A gearmotor's output axle is a steel core, and one end of it needs a bearing surface and a standard shaft end. That is this part. Distances run outward from the gearbox's mid-plane.

The core is 3 mm in diameter up to 5.2 mm and tapers to 2.75 mm at 5.5 mm. From there to its end at 10 mm it has a straight knurl whose crests reach 3 mm. A loose gear on the core has its face at 0.9 mm and needs a stop there with a little play. The ABS housing has a 6.12 mm bore from 7.9 to 9.4 mm, and its inner face at 7.9 mm takes end thrust over 8.4 mm diameter.

Outside, the shaft must fit common hobby wheels: 5.4 mm round with flats 3.7 mm apart, ending between 18 and 19 mm. A 2 x 8 mm self-tapping screw holds the wheel through a 2.4 mm hub floor. A wheel on it turns at up to 200 rpm, brings 0.08 N m when it is blocked, and can press across the shaft with 18 N at 16.8 mm. We need 20,000 a year, for greased indoor use.

The part runs directly in ABS at low speed, so I mould it in acetal and need no separate bush.

From the inside outward, a 5.2 mm sleeve starts at 1.05 mm and stops the loose gear with 0.15 mm of play. A collar, 8 mm across and 1 mm thick, faces the housing with the same play. The journal is 6 mm, 0.12 mm under its bore. Beyond it the flatted shaft runs from 10.8 to 18.4 mm, with 0.6 degrees of draft that also helps a wheel on.

The bore steps with the core, 2.96 mm and then 2.71 mm, so the knurl bites over its full 4.5 mm and carries the torque. The wide part grips the plain steel with 0.04 mm of interference, and a chamfer leads the core in.

The screw's 1.6 mm pilot comes from the other end and stops at 11.8 mm. This leaves 1.8 mm of solid plastic before the core, right where the shaft leaves the journal and the wheel's load makes 18 × 6 / 10.5 = 10 MPa.

The part in build123d (millimetres):

```python
"""Output stub."""

import math
from build123d import *

UP = (Align.CENTER, Align.CENTER, Align.MIN)
DRAFT = 1  # degrees, on moulded walls
FINE_DRAFT = 0.6
PRESS = 0.04  # interference in plastic; a knurl bites deeper
SHAFT_D, SHAFT_FLATS, SHAFT_END, SHAFT_PILOT = 5.4, 3.7, 18.4, 1.6
JOURNAL_D, JOURNAL_END, THRUST_D, THRUST_Z = 6, 10.8, 8.4, 7.9
CORE_D, CORE_L, KNURL_L, STUB_D = 3, 20, 4.5, 5.2  # output core, and the stub's sleeve round it
KNURL_D = 2.75
SECOND_Z = -0.9
END_PLAY = 0.15
LEAD_IN = 0.3
GEAR_TOP = THRUST_Z - END_PLAY
HUB_FLOOR = 2.4
WHEEL_SCREW_L = 8


def lean(height, degrees=DRAFT):
    return height * math.tan(math.radians(degrees))


def turned(points):
    """A half section (radius, z) to revolve about z."""
    with BuildSketch(Plane.XZ) as section:
        Polygon(*points, align=None)
    return section.sketch


def flatted(d, flats, z=0):
    """A circle with two flats that face +y and -y."""
    with BuildSketch(Plane.XY.offset(z)) as outline:
        Circle(d / 2)
        Rectangle(d + 1, flats, mode=Mode.INTERSECT)
    return outline.sketch


def post(places, d, z_from, z_to, draft=FINE_DRAFT, mode=Mode.ADD):
    """Round bosses, or cored holes, that narrow from z_from toward z_to."""
    height = abs(z_to - z_from)
    wide, narrow = d / 2, d / 2 - lean(height, draft)
    with Locations([(x, y, min(z_from, z_to)) for x, y in places]):
        if draft:
            Cone(*((wide, narrow) if z_to > z_from else (narrow, wide)), height, align=UP, mode=mode)
        else:
            Cylinder(wide, height, align=UP, mode=mode)


def lead_in(places, d, z, inward):
    """Chamfers the mouths of bores that open at z and run up (1) or down (-1)."""
    post(places, d + 2 * LEAD_IN, z, z + inward * LEAD_IN, 45, Mode.SUBTRACT)


def shaft_section(z, more=0.0):
    """The flatted shaft of a TT gearmotor, 5.4 x 3.7, with its draft."""
    less = 2 * lean(z - JOURNAL_END, FINE_DRAFT) - more
    return flatted(SHAFT_D - less, SHAFT_FLATS - less, z)


def shaft_end(foot):
    """Journal and flatted shaft, bored for the core from foot and for the wheel's screw from the end."""
    wide, narrow, step = (CORE_D - PRESS) / 2, (KNURL_D - PRESS) / 2, CORE_L / 2 - KNURL_L
    post([(0, 0)], JOURNAL_D, GEAR_TOP, JOURNAL_END - LEAD_IN, 0)
    post([(0, 0)], JOURNAL_D, JOURNAL_END - LEAD_IN, JOURNAL_END, 40)
    loft([shaft_section(JOURNAL_END), shaft_section(SHAFT_END)])
    revolve(turned([(0, foot), (wide, foot), (wide, step - LEAD_IN), (narrow, step), (narrow, CORE_L / 2), (0, CORE_L / 2)]), Axis.Z, mode=Mode.SUBTRACT)
    lead_in([(0, 0)], CORE_D - PRESS, foot, 1)
    post([(0, 0)], SHAFT_PILOT, SHAFT_END + HUB_FLOOR - WHEEL_SCREW_L - 1, SHAFT_END, 0, Mode.SUBTRACT)


foot = END_PLAY - SECOND_Z
with BuildPart() as stub:
    post([(0, 0)], STUB_D, GEAR_TOP - 1, foot)
    post([(0, 0)], THRUST_D - 0.4, GEAR_TOP - 1, GEAR_TOP, 0)
    shaft_end(foot)

result = stub.part
```
